The saddle joins a robot arm's turning base to its shoulder. Zero is the base drive's output face, on the vertical axis.

- Output: 36 mm disc, six M3 threads and three 4 mm dowels on a 13.5 mm radius.
- Round it: a 40 x 60 mm needle thrust bearing, its top washer ending at z = 10.5.
- Fixed stop at the rear: radius 30.1 to 33.1, z = 5 to 9.5, 23° wide. Turning must end at ±157°.
- Shoulder: a 62 mm drum with its level axis at z = 45.5. Two end plates carry it. Their feet, 40.4 mm wide, have inner faces 31 mm from the middle, with M3 screws and 5.05 mm pin seats at x = ±16.8, z = 14.5.
- The arm's 44 mm deep beam starts 42 mm from the shoulder axis and swings to 12° below level in front. Folded, it points 3° below level behind and rests on a 3 mm rubber pad stuck to the saddle's rear.
- A 5 x 2 mm lead passes from behind into the drum.

Shoulder torque peaks at 41.6 N m.

Features on four sides and 2,000 pieces a year suit milling from a 6061-T6 block.

A central boss reaches down through the thrust bearing to the output and fits over its rim. Six deep wells let M3 screws clamp 5 mm of metal there. A short step of 39.96 mm guides the bearing's washer. A lug below, also 23° wide, meets the fixed stop at 157° either way.

The cradle is cut to a 31.3 mm radius and stays 0.3 mm clear of the drum, so only the plates' feet carry load. They sit in side notches. Each notch has two 5 mm pin holes with M3 threads behind, as screws alone shouldn't take the shear. If one plate takes all the torque, a pin sees 41.6 / 0.0336 = 1.24 kN. Over 5 x 3.5 mm that is 71 MPa.

The front slopes down below the swinging beam. The tail is rounded to 11 mm where the arm rests, and a 7 mm slot takes the lead.

The model, in CadQuery:

```python
"""Saddle. Here z counts from the underside of the arm's base: the output's face, zero in the brief, lies at z = 77.5. The front is toward +X."""

from math import atan2, cos, degrees, hypot, radians, sin, tan
import cadquery as cq

SHOULDER_HEIGHT = 123
LIMITS = {"J1": (-154, 154)}
SLIP = 0.02  # off a spigot's radius
CRADLE_GAP = 0.3  # under the shoulder drum, which stands on its end plates: clears its lowest screw's head
PITCH = {3: 0.5}  # ISO metric
CLEAR = {3: 3.4}
DOWEL = 4
DOWEL_PLAY = 0.05
DOWEL_SEAT = DOWEL + DOWEL_PLAY
THRUST_BEARING, THRUST_WASHER = (40, 60, 7.5), 1  # AXK 4060 under an AS washer, on a thick LS washer that bridges the column's screws
THRUST_SHIM = 0.5  # chosen from 0.3 to 0.7, in steps of 0.01, to be 0.01 to 0.02 thicker than the gap as measured
SHEAR_PIN = (3.2, 5, 6.5)
FLANGE_R, FLANGE_PROUD, FLANGE_HOLE_R = 18, 1, 13.5
ZERO_MARK = (1.5, 8, 0.8)  # J1's index on pedestal and saddle: wide, long, deep
COLUMN_HEAD_R, COLUMN_HEAD = 33.1, (78, 82.5)  # centres the pedestal's shell, and carries J1's stop: its radius; from, to
STOP_OVERRUN, STOP_GAP = 3, 0.4  # a lug under the saddle meets one on the column so many degrees past J1's range; the air round it
DRUM_R, DRUM_HALF, END_PLATE = 31, 33.5, 3.5
SADDLE = (88, 100)
SADDLE_NOSE, SADDLE_ROUND, FOOT_HALF = 36, 11, 20.8
SADDLE_RELIEF = [(22.5, 100), (29, 93), (38, 90.8)]  # for the upper arm at full swing
LEAD_SLOT = ((-10, 21), (-40, 14), 94.2, 7)  # from, to, floor, width
FOOT_SCREW = (16.8, 92)
SADDLE_HALF = DRUM_HALF - 0.2  # the end plates bear on the saddle by their feet alone
FOOT_PAD, FOOT_PIN_DEPTH = (20.2, 2.5), 3  # each plate's foot is thicker inward, and let into the saddle: half its width, its height; its pins' length in it
BOSS_R = 19
REGISTER = 0.6
DRILL_POINT = tan(radians(31))  # a drill point's height, per radius

THRUST_SEAT = SADDLE[0] - THRUST_BEARING[2] - THRUST_SHIM  # the thrust bearing takes half of the arm's tilting moment off J1's crossed rollers
J1_FRONT = THRUST_SEAT - END_PLATE
THRUST_R = THRUST_BEARING[1] / 2 + 0.1
J1_FLANGE, SADDLE_SEAT = J1_FRONT + FLANGE_PROUD, 5
FOOT_PIN_IN, PIN_ROOM = SHEAR_PIN[2] - FOOT_PIN_DEPTH, 0.5  # a pin's length in the saddle; its seats are deeper by this room
WASHER_PILOT = (THRUST_BEARING[0] / 2 - SLIP, SADDLE[0] - THRUST_WASHER - 2.5)  # guides the thin washer and the needles' cage
LUG_TIP = COLUMN_HEAD[1] + STOP_GAP
NOSE_MARK, TAIL = (SADDLE_NOSE - ZERO_MARK[2] + ZERO_MARK[0] / 2, 0), -SADDLE_NOSE - 0.5


def level(z):
    return cq.Workplane("XY", origin=(0, 0, z))


def stop_lug(inner, outer):
    """A piece of a ring about J1. The two lugs share the angle that the joint and its overrun leave."""
    half = radians((180 - LIMITS["J1"][1] - STOP_OVERRUN) / 2)
    c, s = cos(half), sin(half)
    return (
        level(LUG_TIP)
        .moveTo(inner * c, -inner * s)
        .lineTo(outer * c, -outer * s)
        .threePointArc((outer, 0), (outer * c, outer * s))
        .lineTo(inner * c, inner * s)
        .threePointArc((inner, 0), (inner * c, -inner * s))
        .close()
        .extrude(SADDLE[0] - LUG_TIP)
    )


def saddle_side():
    """Seen along the drum: a round tail, the cradle and the relief."""
    half = DRUM_HALF + 1
    plane = cq.Workplane("XZ", origin=(0, half, 0))
    low = J1_FLANGE - 2
    side = (
        plane
        .polyline([(TAIL, low), (SADDLE_RELIEF[2][0], low), *SADDLE_RELIEF[::-1], (TAIL, SADDLE[1])])
        .close()
        .extrude(2 * half)
    )
    side = side.edges(cq.selectors.NearestToPointSelector((TAIL, 0, SADDLE[1]))).fillet(SADDLE_ROUND)
    x, z = SADDLE_RELIEF[1]
    side = side.edges(cq.selectors.NearestToPointSelector((x, 0, z))).fillet(8.5)
    drum = (
        cq.Workplane("XZ", origin=(0, half, 0))
        .center(0, SHOULDER_HEIGHT)
        .circle(DRUM_R + CRADLE_GAP)
        .extrude(2 * half)
    )
    return side.cut(drum)


saddle = (
    level(SADDLE[0])
    .moveTo(FOOT_HALF, SADDLE_HALF)
    .threePointArc((SADDLE_NOSE, 0), (FOOT_HALF, -SADDLE_HALF))
    .lineTo(-FOOT_HALF, -SADDLE_HALF)
    .threePointArc((-SADDLE_NOSE, 0), (-FOOT_HALF, SADDLE_HALF))
    .close()
    .extrude(SADDLE[1] - SADDLE[0])
)
saddle = saddle.union(stop_lug(THRUST_R + STOP_GAP, COLUMN_HEAD_R - STOP_GAP))
saddle = saddle.union(level(J1_FLANGE - REGISTER).circle(BOSS_R).extrude(SADDLE[0] - J1_FLANGE + REGISTER))
saddle = saddle.union(level(WASHER_PILOT[1]).circle(WASHER_PILOT[0]).extrude(SADDLE[0] - WASHER_PILOT[1]))
saddle = saddle.cut(level(J1_FLANGE - REGISTER).circle(FLANGE_R).extrude(REGISTER))
saddle = saddle.intersect(saddle_side())

# the end plates' feet
saddle = saddle.cut(
    level(SADDLE[0] - 1)
    .rarray(1, 2 * DRUM_HALF - FOOT_PAD[1], 1, 2)
    .rect(2 * (FOOT_PAD[0] + 0.1), FOOT_PAD[1])
    .extrude(SADDLE[1] - SADDLE[0] + 2)
)

# the leads' slot
(x0, y0), (x1, y1), slot_floor, slot_width = LEAD_SLOT
saddle = saddle.cut(
    level(slot_floor)
    .center((x0 + x1) / 2, (y0 + y1) / 2)
    .slot2D(hypot(x1 - x0, y1 - y0) + slot_width, slot_width, degrees(atan2(y1 - y0, x1 - x0)))
    .extrude(SADDLE[1] - slot_floor)
)

# J1's index
saddle = saddle.cut(
    level(SADDLE[0]).center(*NOSE_MARK).circle(ZERO_MARK[0] / 2).extrude(SADDLE_RELIEF[1][1] - SADDLE[0])
)

# the flange's screws
saddle = (
    saddle.copyWorkplane(level(SADDLE[1]))
    .polarArray(FLANGE_HOLE_R, 30, 360, 6)
    .cboreHole(CLEAR[3], 6, SADDLE[1] - J1_FLANGE - SADDLE_SEAT)
)

# the flange's dowels
dowel_r = DOWEL_SEAT / 2
dowel_hole = (
    cq.Workplane("XZ", origin=(FLANGE_HOLE_R, 0, J1_FLANGE))
    .polyline([(0, 0), (dowel_r, 0), (dowel_r, 4.5), (0, 4.5 + dowel_r * DRILL_POINT)])
    .close()
    .revolve(360, (0, 0), (0, 1))
)
for angle in (0, 120, 240):
    saddle = saddle.cut(dowel_hole.rotate((0, 0, 0), (0, 0, 1), angle))

# the feet's shear pins, each with a tapped M3 hole beyond it
pin_r, tap_r, drill_r = SHEAR_PIN[1] / 2, 3 / 2, (3 - PITCH[3]) / 2
pin_end = FOOT_PIN_IN + PIN_ROOM
thread_end = pin_end + 6.8
drill_end = thread_end + 2 * PITCH[3]
foot_hole = (
    cq.Workplane("XY", origin=(FOOT_SCREW[0], DRUM_HALF - FOOT_PAD[1], FOOT_SCREW[1]))
    .polyline([
        (0, 0),
        (pin_r, 0),
        (pin_r, -pin_end),
        (tap_r, -pin_end),
        (tap_r, -thread_end),
        (drill_r, -thread_end),
        (drill_r, -drill_end),
        (0, -drill_end - drill_r * DRILL_POINT),
    ])
    .close()
    .revolve(360, (0, 0), (0, 1))
)
for a in (0, -2 * FOOT_SCREW[0]):
    hole = foot_hole.translate((a, 0, 0))
    saddle = saddle.cut(hole).cut(hole.mirror("XZ", (0, 0, 0)))

result = saddle
```
